On a deep-sea rover each wheel leg turns about a vertical axis, and this part holds the bearings. Take its top face as datum. It hangs from a 94 mm flange with six 5.5 mm holes on an 85 mm circle, 40° apart and centred on the inboard side. The flange's 67.9 mm spigot enters the bore by 7 mm, and seals there with an O-ring. The part holds two taper roller bearings, 40 x 68 x 19 mm, back to back with 11 mm between them, the upper one's back 37 mm down, and below them a shaft seal 50 x 72 x 7 mm that keeps oil in at half a bar.

The leg below has a 74 mm neck that starts 87 mm down, and on top of it a 4 mm spindle collar of the same width. Four 10 mm screw heads stand 6 mm proud of the neck: two 95 mm down and 135° either side of inboard, and two 105 mm down and 45° either side. The leg must turn ±90° freely, but never reach 120°, where its cable comes taut. A bad deck landing gives 775 N m of bending. It is wet outside, at 6,000 m; eight a year.

Nearly everything here is round about one axis, so I turn it from 6061 and have it anodised. The bearing seats, 67.98 mm, lie either side of a 61 mm waist whose shoulders take the outer rings' backs. The bearings' load centres are about 42 mm apart, so the landing puts 775 / 0.042 = 18 kN on each seat; an 86 mm body leaves 9 mm of wall there. The seal sits in a 72 mm bore, with a circlip groove below it because the oil pushes it outward.

The head widens to 94 mm for six M5 threads, 11 mm deep. They stand on the inboard side, to match the flange's holes.

The steering stop costs no extra part. The body is turned 16 mm longer as a thin skirt, 38 to 43 mm in radius, and milled away but for a 30° lug on the inboard side. The lug clears the neck by 1 mm, passes 3 mm above the lower screw heads and meets an upper one at about 112°.

The part in build123d (millimetres):

```python
"""Steering bearing housing."""

import math
from build123d import *

FLANGE_D = 94
FLANGE_PCD = 85
FLANGE_SCREWS = 6
FLANGE_TAP = 11
FLANGE_STEP = 40  # degrees; the screws stand on the inboard side (+y), which the load opens
CARTRIDGE_D, CARTRIDGE_LONG, CARTRIDGE_HEAD, CARTRIDGE_WAIST = 86, 81, 20, 61
BEARING_OD = 68
BEARING_SEAT = BEARING_OD - 0.02
BEARING_BACKS = (-37, -48)  # the outer rings' backs, on either side of the waist
SEAL_OD = 72
SEAL_W = 7
SEAL_FLOOR = -69
CLIP_GROOVE = 75
CLIP_SLOT = 2.65
LUG_R, LUG_LONG, LUG_ANGLE = 38, 16, 30  # the steering stop, met at 112 degrees each way
PITCH = {3: 0.5, 4: 0.7, 5: 0.8, 6: 1, 8: 1.25, 10: 1.5, 12: 1.75, 16: 2}
DOWN = (Align.CENTER, Align.CENTER, Align.MAX)


def broken(outline):
    """The corners of an outline; a third number on a point chamfers that corner."""
    corners = []
    for before, point, after in zip(outline[-1:] + outline[:-1], outline, outline[1:] + outline[:1]):
        for other in (before, after) if len(point) > 2 else ():
            share = point[2] / math.dist(point[:2], other[:2])
            corners.append((point[0] + (other[0] - point[0]) * share, point[1] + (other[1] - point[1]) * share))
        corners += [point] * (len(point) == 2)
    return corners


def half_section(outline):
    """The sketch of a turned piece, from its (radius, z) outline."""
    with BuildSketch(Plane.XZ, mode=Mode.PRIVATE) as section:
        Polygon(*broken(outline), align=None)
    return section.sketch


def tap_drill(d, pitch=None):
    return round(d - (pitch or PITCH[d]) + 0.01, 1)


def drilled(d, depth):
    Cylinder(d / 2, depth, align=DOWN, mode=Mode.SUBTRACT)


def tapped(d, depth, pitch=None, through=0):
    """A tapped hole; the tap drill goes three pitches deeper, or right through."""
    drilled(d, depth)
    drilled(tap_drill(d, pitch), through or depth + 3 * (pitch or PITCH[d]))


def circle_of(pcd, count, start=0):
    return [(pcd / 2 * math.cos(a), pcd / 2 * math.sin(a)) for a in (math.radians(start + 360 * k / count) for k in range(count))]


FLANGE_HOLES = circle_of(FLANGE_PCD, 360 // FLANGE_STEP, 90 - FLANGE_STEP * (FLANGE_SCREWS - 1) / 2)[:FLANGE_SCREWS]


def bearing_housing_outline(skirt=0):
    """A skirt is what the stop lug is cut from."""
    end, seat, r = -CARTRIDGE_LONG, BEARING_SEAT / 2, CARTRIDGE_D / 2
    clip = SEAL_FLOOR - SEAL_W
    nose = [(r, end - skirt, 0.5), (LUG_R, end - skirt, 0.5), (LUG_R, end)] if skirt else [(r, end, 0.5)]
    return [(seat, 0, 0.8), (FLANGE_D / 2, 0, 0.5), (FLANGE_D / 2, -CARTRIDGE_HEAD), (r, -CARTRIDGE_HEAD - 8), *nose,
            (SEAL_OD / 2, end, 0.6), (SEAL_OD / 2, clip - CLIP_SLOT), (CLIP_GROOVE / 2, clip - CLIP_SLOT), (CLIP_GROOVE / 2, clip), (SEAL_OD / 2, clip),
            (SEAL_OD / 2, SEAL_FLOOR), (seat, SEAL_FLOOR, 0.6), (seat, BEARING_BACKS[1]), (CARTRIDGE_WAIST / 2, BEARING_BACKS[1]),
            (CARTRIDGE_WAIST / 2, BEARING_BACKS[0]), (seat, BEARING_BACKS[0])]


def bearing_housing(skirt=0):
    with BuildPart() as housing:
        revolve(half_section(bearing_housing_outline(skirt)), Axis.Z)
        with Locations(*FLANGE_HOLES):
            tapped(5, FLANGE_TAP)
    return housing.part


with BuildPart() as housing:
    add(bearing_housing(LUG_LONG))
    with BuildSketch(Plane.XY.offset(-CARTRIDGE_LONG)):
        Circle(FLANGE_D / 2)
        Polygon((0, 0), *[circle_of(2 * FLANGE_D, 1, 90 + s * LUG_ANGLE / 2)[0] for s in (-1, 1)], align=None, mode=Mode.SUBTRACT)
    extrude(amount=-LUG_LONG, mode=Mode.SUBTRACT)

result = housing.part
```
